This gasket seals a bolted joint between a gearbox housing and the neck that carries its motor. We need 6,000 a year.

Positions are from the centre of the joint.
- The housing side is a flat aluminium seat 86 mm across, with a 54.96 mm spigot standing 9 mm out of it.
- The neck's face is 62.5 mm across, with a bore that opens to 56.2 mm at the face. Four round ears of 6.75 mm radius surround the M6 screws at (±29, ±18).
- A bearing 13 mm wide sits between the end of the spigot and a shoulder 21.6 mm deep in the neck. It must keep some end play, but no more than 0.1 mm, once the screws are tight.
- Mineral oil covers the whole joint, at up to 0.05 bar.

The bearing decides the thickness. The room for it is 21.6 - 9 = 12.6 mm plus the gasket. At 0.5 mm that leaves 0.1 mm of play, and about 0.05 mm once the screws have squeezed the paper by a tenth. A 0.4 mm sheet would pinch the bearing.

Aramid paper stands up to the oil and gives little under the screws, which a soft rubber sheet would not. It is die cut from flat sheet.

The shape is a 64 mm ring with four lobes of 7.5 mm radius round the screws, so it covers the neck's whole face and ears. The 55.2 mm bore slips over the spigot, which centres it. The 6.6 mm screw holes leave 3.2 mm of paper towards the bore, the narrowest place, and 4.2 mm to the outside. Fillets of 2 mm join lobes and ring, so the paper has no sharp inner corner to tear from.

The part in OpenSCAD (millimetres):

```openscad
// Adapter gasket.

$fn = 192;

GASKET = 0.5;  // the screws squeeze the paper by a tenth, which the bearing's end play allows for; drawn unsqueezed

CLEAR_6 = 6.6;  // clearance hole for M6
ADAPTER_SCREWS = [[-29, -18], [29, -18], [29, 18], [-29, 18]];

module at_screws() {
    for (p = ADAPTER_SCREWS)
        translate(p) children();
}

module flat() {
    difference() {
        // fillets of 2 where the lugs meet the ring
        offset(r = -2) offset(delta = 2) {
            circle(r = 32);
            at_screws() circle(r = 7.5);
        }
        circle(r = 27.6);
        at_screws() circle(d = CLEAR_6);
    }
}

linear_extrude(height = GASKET) flat();
```
